Armour for the front of a 3.3 kg robot's chest, which falls on it several times in a match. Datum: the trunk's bow axis, mid-width; x right, y forward, z up, in mm.

- Chest frame: front face at y 17.5, reaching x ±78 at the shoulders and narrowing to the waist.
- M2 threads, 5.5 deep, lie behind holes in that face at x ±58, z 112, and start at y 15.5.
- A circuit card, 86 x 54, is centred at z 101; its plugs reach y 32. Foam 6 thick goes between it and the shell.
- A foam rib, 62 wide, fills the space between the chest's face and the shell from z 49 to 59.
- The trunk bows 70° forward over the pelvis, whose top lies 31 below the axis and reaches y 48. It also turns 60° to each side, about the upright line through the datum.
- The hip servos stand higher than the pelvis, to 21 below the axis, at x ±34.5 to ±65.5 and y 10 to 41 when the trunk faces ahead. A leg swung 20° sideways lifts its servo's corner to 19 below.
- It comes off for service with two screws.
- Three a year.

At three a year a double-curved shell does not repay a mould, so it is printed in PA12 powder. The wall is 1.5 mm, thin enough to give and rest on the foam rib behind it. The foam over the card stops 7 mm short of the plugs, so the crown can give that far before they take any load.

Two 9 mm bosses stand on the chest's face. The screw heads sink into them to y 31.3, so 20 mm screws reach 4 mm into the threads. A flat rib, 3.5 mm thick in all, runs down from each boss and spreads its load into the skin.

The lower edge is at z 12. At full bow a shell 37 deep at z 10 and 43.5 at z 45 would touch a hip servo from about 5° of turn, even with its middle cut away, and run about 7 mm into it at 60°. So the lower half is shallow: 24 deep at z 10 and 34 at z 45. At full bow the skin at z 45 comes down to 34 sin 70° - 45 cos 70° = 16.6 below the axis, and no part of the shell to more than about 17. That clears the hip servos at every turn, by 4 mm, and by 2 mm when a leg is swung sideways.

Both pieces of foam are asked of their designer to match. The rib is to be 16 mm deep in the middle of its lower edge and 20 at its upper. The foam over the card is to start at z 82, as lower down it would press on the plugs' leads.

A notch 34 to 40 mm wide is cut in the middle of the lower edge, up to z 32. It leaves room for the lead of the trunk's servo, which bows out to about y 26 and would touch the skin there. The flanks wrap back nearly to the chest's middle plane below, and stop at y 27 beside the shoulders.

The part in FreeCAD (millimetres):

```python
"""Front shell. A flat rib runs down from each boss; the shallow waist lets the trunk fold over the hips, and its notch leaves a lead free"""

import math
import FreeCAD as App
import Part
from FreeCAD import Vector

X = Vector(1, 0, 0)
Y = Vector(0, 1, 0)
M2_FREE = 2.2
NEAR = 6.0
FAR = 30.0
FLANK = 7.5
FLANKS = [(u, v) for v in (NEAR, FAR) for u in (-FLANK, FLANK)]
SQUARE = 34.925
SHOULDER_SERVO_X, SHOULDER_Z = 65.5, 118.0
SHOULDER_HOLES = [(SHOULDER_SERVO_X + u, SHOULDER_Z - v) for u, v in FLANKS]
SHELL_T, SHELL_GAP, SHELL_SEAT, SHELL_CUT_Z, SHELL_CUT_Y = 1.5, 3.0, 31.3, 80.0, 27.0
SHELL_BOSS_D, SHELL_RIB_T, SHELL_RIB = 9.0, 3.5, [(48, 122), (65, 122), (58, 88), (42, 50), (36, 50), (46, 95)]
FRONT_ROWS = [(10, 30, 24), (45, 48, 34), (85, 66, 47), (132, 77, 42)]  # height, half width, depth; the lower two clear the hip servos at full bow


def mirrored(points):
    return [(-p[0], *p[1:]) for p in points]


def symmetric(half):
    """A whole outline from its right half."""
    return [*half, *mirrored([p for p in half[::-1] if p[0]])]


def outline(corners):
    """A polygon; a corner's third number is its radius."""
    points = [Vector(c[0], c[1], 0) for c in corners]
    starts, ends, arcs = [], [], []
    for i, c in enumerate(corners):
        p = points[i]
        if len(c) > 2:
            back = (points[i - 1] - p).normalize()
            ahead = (points[(i + 1) % len(points)] - p).normalize()
            half = back.getAngle(ahead) / 2
            start = p + back * (c[2] / math.tan(half))
            end = p + ahead * (c[2] / math.tan(half))
            middle = p + (back + ahead).normalize() * (c[2] / math.sin(half) - c[2])
            arcs.append(Part.Arc(start, middle, end).toShape())
        else:
            start = end = p
            arcs.append(None)
        starts.append(start)
        ends.append(end)
    edges = []
    for i, arc in enumerate(arcs):
        if arc:
            edges.append(arc)
        edges.append(Part.LineSegment(ends[i], starts[(i + 1) % len(starts)]).toShape())
    return Part.Face(Part.Wire(edges))


def side_wall(x):
    return App.Placement(Vector(x, 0, 0), App.Rotation(Vector(1, 1, 1), 120))


def cross_wall(y):
    return App.Placement(Vector(0, y, 0), App.Rotation(Vector(1, 0, 0), 90))


def prism(plane, way, depth, face):
    """The outline, drawn on the plane and extruded that way."""
    return face.transformed(plane.toMatrix()).extrude(way * depth)


def rods(spots, d, y, way, depth):
    return [Part.makeCylinder(d / 2, depth, Vector(x, y, z), way) for x, z in spots]


SHELL_SCREWS = SHOULDER_HOLES[:1] + mirrored(SHOULDER_HOLES[:1])


def hull(rows, side, fullness, inset):
    """A smooth half body through rows of height, half width and depth, on that side of y = 0."""
    sections = []
    for z, half, deep in rows:
        turns = [math.radians(a) for a in range(0, 181, 10)]
        reach = [(abs(math.cos(a)) ** fullness + math.sin(a) ** fullness) ** (-1 / fullness) for a in turns]
        points = [Vector((half - inset) * r * math.cos(a), side * (deep - inset) * r * math.sin(a), z) for a, r in zip(turns, reach)]
        edge = Part.BSplineCurve()
        edge.interpolate(points)
        sections.append(Part.Wire([edge.toShape(), Part.LineSegment(points[-1], points[0]).toShape()]))
    return Part.makeLoft(sections, True, False, False, 8)


def chest_shell(rows, side, fullness, front_view, ribs=()):
    """One half of the trunk's armour; two bosses at its flanks screw into the shoulder servos, and its crown springs onto foam."""
    outer, bosses = hull(rows, side, fullness, 0), SHELL_SCREWS
    way = Y * side
    rim = [(SHELL_GAP, 0), (60, 0), (60, 140), (SHELL_CUT_Y, 140), (SHELL_CUT_Y, SHELL_CUT_Z, 6), (SHELL_GAP, SHELL_CUT_Z - 10, 6)]

    inner = hull(rows, side, fullness, SHELL_T)
    for rib in ribs:
        inner = inner.cut(prism(cross_wall(0), way, 60, outline(rib)))
    shell = outer.cut(inner)
    shell = shell.cut(hull(rows, side, fullness, SHELL_RIB_T))
    shell = shell.common(prism(side_wall(-100), X, 200, outline(rim if side > 0 else mirrored(rim))))
    shell = shell.common(prism(cross_wall(0), way, 60, outline(front_view)))

    limit = hull(rows, side, fullness, SHELL_T / 2)
    for boss in rods(bosses, SHELL_BOSS_D, side * SQUARE / 2, way, 40):
        shell = shell.fuse(boss.common(limit))
    shell = shell.removeSplitter()
    for hole in rods(bosses, 4.4, side * SHELL_SEAT, way, 20) + rods(bosses, M2_FREE + 0.2, 0, way, 60):
        shell = shell.cut(hole)
    return shell.removeSplitter()


view = symmetric([(17, 32, 8), (20, 12, 2), (90, 12), (90, 130), (40, 130, 40), (0, 126, 80)])

result = chest_shell(FRONT_ROWS, 1, 3.2, view, (SHELL_RIB, mirrored(SHELL_RIB)))
Part.show(result)
```
